This sheet closes the left side of a mower's lower belt enclosure. Positions (x rearward, z up) in mm.

- It fits inside a 1.5 mm band with outside corners at (-110, 200) and (400, 200); the walls lean outward, at 63° in front and 68° behind.
- Above, a guard's face lies against its inner side. That face follows the line from (-150, 492) to (372, 370), reaches 95 to 87 below it, and ends 430 along. Its front end is round, with a radius of 95 about (-150, 492). An M6 nut sits in it at (-110, 400).
- From x = 270 rearward, the engine's side covers everything above about z = 241; just ahead of that, at x = 255, only what lies above z = 276. Its shaft, let down from above, reaches down to z = 352. Belts run some 30 behind the sheet here.
- A pulley face, 166 across, at (-150, 492), 9 to the side of the sheet; belts 12.7 wide and 10 thick must slip past it.
- A 57 mm spindle tube at (-60, 335) slides 10 forward and 20 back, and is dropped in from above. Its own collar covers the opening.
- Hands must be kept out. 150 a year.

The sheet has no folds, only an outline, so it is laser-cut from 1.5 mm DC01 and welded into the band.

Its top edge runs parallel to the guard's line, 62 mm below it. The guard's face reaches 87 to 95 mm down, so along this edge the two lap by at least 25 mm and leave no gap for a finger. One screw through a 6.6 mm hole at (-110, 400) pulls them together. Where the guard's face ends, the edge steps down to z = 290, and the engine's side takes over. At this corner, x = 255, that side reaches down only to z = 276, so the two lap by 14 mm, and further back by more. An edge at z = 255 would lap the engine's side only from x = 270 on. The corner of about 12 mm before it would let a finger through to the belts: they run some 30 mm behind it, and ISO 13857 asks for at least 80. At z = 290 the edge still stays 62 mm below the engine's shaft.

At the front a curve of 90 mm radius stands 7 mm outside the pulley's face and 9 mm to its side. That leaves 11 mm from edge to edge, so a belt 10 mm thick can be worked past it.

Ahead of that curve the sheet runs on up the band, to 15 mm below where the band meets the guard (`PAN_DROP`). If it stopped 45 mm below, a wedge would stay open between the band and the guard's round end, 13 mm wide at its foot and 45 mm high, and the pulley's face turns some 15 mm from it. Now about 4 mm stay open at the foot, and behind a slot of up to 6 mm ISO 13857 asks for 10.

The spindle needs a notch, not a hole, because it comes in from above. The notch is 89 mm wide: the 57 mm tube, 30 mm of slide and 1 mm of play each side. The lower corners are rounded to follow the band's folds.

The model, in FreeCAD:

```python
"""Pan face. Laps the guard's face, and runs on low beside the crankcase."""

import math
import FreeCAD as App
import Part
from FreeCAD import Vector

SIDES = (-1, 1)
CLEAR = {4: 4.5, 5: 5.5, 6: 6.6, 8: 9, 10: 11, 12: 13.5}  # clearance holes, ISO 273
FOLD_PLAY = 0.5
WHEEL_HUB_D = 57
FRONT_TUBE, FRONT_TUBE_Z = 40, 180
ADJUST = (-10, 20)  # the generator slides forward to tighten its belt, and back to take it off
PIVOT = (-150, 492)  # the centre of the pulley's face
CRANK = (372, 370)
GENERATOR = (-60, 335)
GUARD_T = 1.5
GUARD_R = 97
GUARD_END_R = 88
GUARD_FACE_L = 430
PAN_CORNERS = (-110, 400)
PAN_DROP = 15  # keeps fingers out between the band and the guard's round end
PAN_TOP = -62
PAN_LOW_TOP = 290  # laps the engine's side at its front corner too
NOSE_SCREW = (60, -80)
BELT_WAY_R = 90


def polar(r, angle, at=(0, 0)):
    return (at[0] + r * math.cos(math.radians(angle)), at[1] + r * math.sin(math.radians(angle)))


def bearing_of(a, b):
    return math.degrees(math.atan2(b[1] - a[1], b[0] - a[0]))


def beside(at, angle, along, aside):
    """The point that lies so far along a line from `at`, and so far to its left."""
    return polar(aside, angle + 90, polar(along, angle, at))


def touch(point, at, r, way):
    """Where a line from the point touches a circle; way is 1 if the circle then lies to the line's left."""
    return polar(r, bearing_of(at, point) + way * math.degrees(math.acos(r / math.dist(at, point))), at)


MAIN_SLOPE = bearing_of(PIVOT, CRANK)
PAN_Z = FRONT_TUBE_Z + FRONT_TUBE / 2
PAN_FLOOR = [(x, PAN_Z) for x in PAN_CORNERS]
PAN_TOUCHES = [touch(PAN_FLOOR[0], PIVOT, GUARD_R + FOLD_PLAY + GUARD_T, -1), touch(PAN_FLOOR[1], CRANK, GUARD_END_R + FOLD_PLAY + GUARD_T, 1)]
PAN_RISES = [bearing_of(corner, end) for corner, end in zip(PAN_FLOOR, PAN_TOUCHES)]


def on_guard(far, aside):
    return beside(PIVOT, MAIN_SLOPE, far, aside)


def flat(x, z):
    """A point on the underside of the sheet, while it lies flat."""
    return Vector(x, z, -GUARD_T / 2)


def sheet(wire):
    return Part.Face(wire).extrude(Vector(0, 0, GUARD_T))


def sliding(width, place):
    """A slot for what slides with the generator, open at the top."""
    r = width / 2
    x0, x1 = (place[0] + a for a in ADJUST)
    z = place[1]
    top = z + GUARD_R
    return sheet(Part.Wire([
        Part.Arc(flat(x0 - r, z), flat(*polar(r, 225, (x0, z))), flat(x0, z - r)).toShape(),
        Part.LineSegment(flat(x0, z - r), flat(x1, z - r)).toShape(),
        Part.Arc(flat(x1, z - r), flat(*polar(r, 315, (x1, z))), flat(x1 + r, z)).toShape(),
        Part.LineSegment(flat(x1 + r, z), flat(x1 + r, top)).toShape(),
        Part.LineSegment(flat(x1 + r, top), flat(x0 - r, top)).toShape(),
        Part.LineSegment(flat(x0 - r, top), flat(x0 - r, z)).toShape(),
    ]))


def pan_side(rear_drop, *top):
    """What fills the pan's band up to PAN_DROP below where its front meets the guard and rear_drop below where its rear does, by way of the points top."""
    front, rear = (beside(end, rise, -drop, k * GUARD_T) for end, rise, drop, k in zip(PAN_TOUCHES, PAN_RISES, (PAN_DROP, rear_drop), SIDES))
    corners = [(x - k * GUARD_T * math.tan(math.radians(min(rise, 180 - rise) / 2)), z + GUARD_T) for (x, z), rise, k in zip(PAN_FLOOR, PAN_RISES, SIDES)]
    points = [flat(*p) for p in (front, *corners, rear, *top)]
    side = sheet(Part.makePolygon(points + points[:1]))
    bends = [e for e in side.Edges if abs(e.CenterOfMass.y - PAN_Z - GUARD_T) < 0.01 and e.Length < 2 * GUARD_T]
    return side.makeFillet(GUARD_T, bends)


step = on_guard(GUARD_FACE_L, PAN_TOP)
face = pan_side((PAN_TOUCHES[1][1] - PAN_LOW_TOP) / math.sin(math.radians(PAN_RISES[1])), (step[0], PAN_LOW_TOP), step, on_guard(0, PAN_TOP))
face = face.cut(Part.makeCylinder(BELT_WAY_R, GUARD_T, flat(*PIVOT)))
face = face.cut(Part.makeCylinder(CLEAR[6] / 2, GUARD_T, flat(*on_guard(*NOSE_SCREW))))
face = face.cut(sliding(WHEEL_HUB_D + 2, GENERATOR))  # the spindle drops in from above

result = face.rotated(Vector(0, 0, 0), Vector(1, 0, 0), 90)
Part.show(result)
```
